At the tail of a racing quadcopter, an antenna of about 8 g must be held leaning 65 degrees back from upright, so that the craft fits a low tray. Datum: craft centre, y aft, z up from the base plate.

- Mounting: one M2.5 screw from each side at y 21.3, z 15.5, through roof flanges whose inner faces are at x ±15.4 mm. Nuts can't be held from inside.
- Antenna socket: 6.35 mm thread, an 8 mm hexagon behind the wall, a 9.5 mm washer and an 8 mm nut in front.
- The antenna stands 94 mm beyond the wall; its head, of 14 mm radius, is centred 80 mm out and must stay below z 75.
- A capacitor lies below, its top at z 9.2, ending at y 30.3.
- Under each screw stands a foot of the cage, from x 14 to 16.6 mm on either side and from y 19.5 to 27.5; its top is at z 10.2, with corners of 2.5 mm radius.
- 2,000 a year.

The socket needs a wall square to the antenna, and the screws need two faces square to the craft's sides. One strip of 1.2 mm 5052-H32 with two folds gives both.

The web has a 6.5 mm hole for the socket. From the ears it narrows to 15 mm at its top and 22 mm at its lower edge, which passes just behind the end of the capacitor. At this lean the antenna's head stays below about z 65.

The ears are folded down at the web's sides and stand 30.6 mm apart outside, which leaves 0.1 mm to each roof flange. Clinch nuts in their 4.2 mm holes take the screws, 7.2 mm in from the web's outer face. The ears' lower edges are slanted to pass over the feet, with about 0.3 mm to spare.

Both screws lie on one axis, so only their clamping holds the lean, until the ears meet the feet some 3 degrees further down. A hard knock can turn the bracket, and it is then set back by hand.

CAD program (OpenSCAD, mm):

```openscad
// Antenna bracket.

$fn = 96;
eps = 0.01;

POST_IN = 14;
POST_T = 2.6;
SIDE_IN = POST_IN + POST_T;
SHEET_T = 1.2;
BEND_R = 1.2;
BEND = BEND_R + SHEET_T;
SCREW_DROP = 7.2;
EAR_R = 4.4;
CLINCH_HOLE = 4.2;  // M2.5 self-clinching nut
BRACKET_PLAY = 0.1;  // on each side, between the top plate's flanges
BRACKET_OUT = SIDE_IN - SHEET_T - BRACKET_PLAY;
BRACKET_TOP = -6.5;
BRACKET_TOP_HALF = 7.5;
BRACKET_HEM = 9;
BRACKET_HEM_HALF = 11;
EAR_FROM = 0.5;
EAR_TO = 5.5;
EAR_HOLE_Y = -2.3;
SMA_HOLE = 6.5;  // SMA bulkhead, 1/4-36

function unit(v) = v / norm(v);
function xy(c) = [c[0], c[1]];

// The points of corner c between its neighbours; c[2] is the radius, 0 for a sharp corner.
function rounded(before, c, after) =
    c[2] == 0 ? [xy(c)] :
    let (
        u = unit(xy(before) - xy(c)),
        v = unit(xy(after) - xy(c)),
        half = acos(u * v) / 2,
        centre = xy(c) + unit(u + v) * c[2] / sin(half),
        start = xy(c) + u * c[2] / tan(half) - centre,
        from = atan2(start[1], start[0]),
        sweep = (cross(u, v) < 0 ? 1 : -1) * (180 - 2 * half),
        steps = ceil($fn * abs(sweep) / 360)
    )
    [for (i = [0:steps]) centre + c[2] * [cos(from + sweep * i / steps), sin(from + sweep * i / steps)]];

// A face from corners [x, y, radius].
module outline(corners) {
    n = len(corners);
    polygon([for (i = [0:n - 1])
        each rounded(corners[(i + n - 1) % n], corners[i], corners[(i + 1) % n])]);
}

// The corners of an outline that is symmetric about x = 0.
function mirrored(half) =
    concat(half, [for (i = [len(half) - 1:-1:0]) [-half[i][0], half[i][1], half[i][2]]]);

// A quarter bend that starts at the origin, heads to +x and turns down; it runs along +y.
module bend(length) {
    steps = $fn / 4;
    translate([0, length, -BEND])
        rotate([90, 0, 0])
            linear_extrude(length)
                polygon(concat(
                    [[-eps, BEND]],
                    [for (i = [0:steps]) BEND * [sin(90 * i / steps), cos(90 * i / steps)]],
                    [[BEND, -eps], [BEND_R, -eps]],
                    [for (i = [steps:-1:0]) BEND_R * [sin(90 * i / steps), cos(90 * i / steps)]],
                    [[-eps, BEND_R]]
                ));
}

// A flange whose outer face lies at x = outer; holes are [y, depth, diameter].
module hanging(corners, holes, outer) {
    translate([outer - SHEET_T, 0, 0])
        rotate([90, 0, 90])
            linear_extrude(SHEET_T)
                difference() {
                    outline([for (c = corners) [c[0], -c[1], c[2]]]);
                    for (h = holes)
                        translate([h[0], -h[1]])
                            circle(d = h[2]);
                }
}

// The antenna bracket's web; the socket's hole is its origin and y runs down it.
web_corners = mirrored([
    [BRACKET_TOP_HALF, BRACKET_TOP, 1.5],
    [BRACKET_OUT - BEND, EAR_FROM, 0],
    [BRACKET_OUT - BEND, EAR_TO, 0],
    [BRACKET_HEM_HALF, BRACKET_HEM, 1.5]
]);

// An ear of the antenna bracket: y as on the web, then the depth under its outer face.
low = SCREW_DROP + EAR_R;
top = EAR_HOLE_Y - EAR_R;
ear_corners = [
    [EAR_FROM, BEND, 0],
    [top, SCREW_DROP - EAR_R + 0.2, EAR_R - 0.3],
    [top, low, EAR_R - 0.3],
    [EAR_HOLE_Y + 2.5, low, EAR_R - 0.8],
    [EAR_TO, BEND + 1, 2],
    [EAR_TO, BEND, 0]
];

EAR_HOLES = [[EAR_HOLE_Y, SCREW_DROP, CLINCH_HOLE]];

module ear() {
    translate([BRACKET_OUT - BEND, EAR_FROM, 0])
        bend(EAR_TO - EAR_FROM);
    hanging(ear_corners, EAR_HOLES, BRACKET_OUT);
}

module bracket() {
    translate([0, 0, -SHEET_T])
        linear_extrude(SHEET_T)
            difference() {
                outline(web_corners);
                circle(d = SMA_HOLE);
            }
    ear();
    mirror([1, 0, 0]) ear();
}

bracket();
```
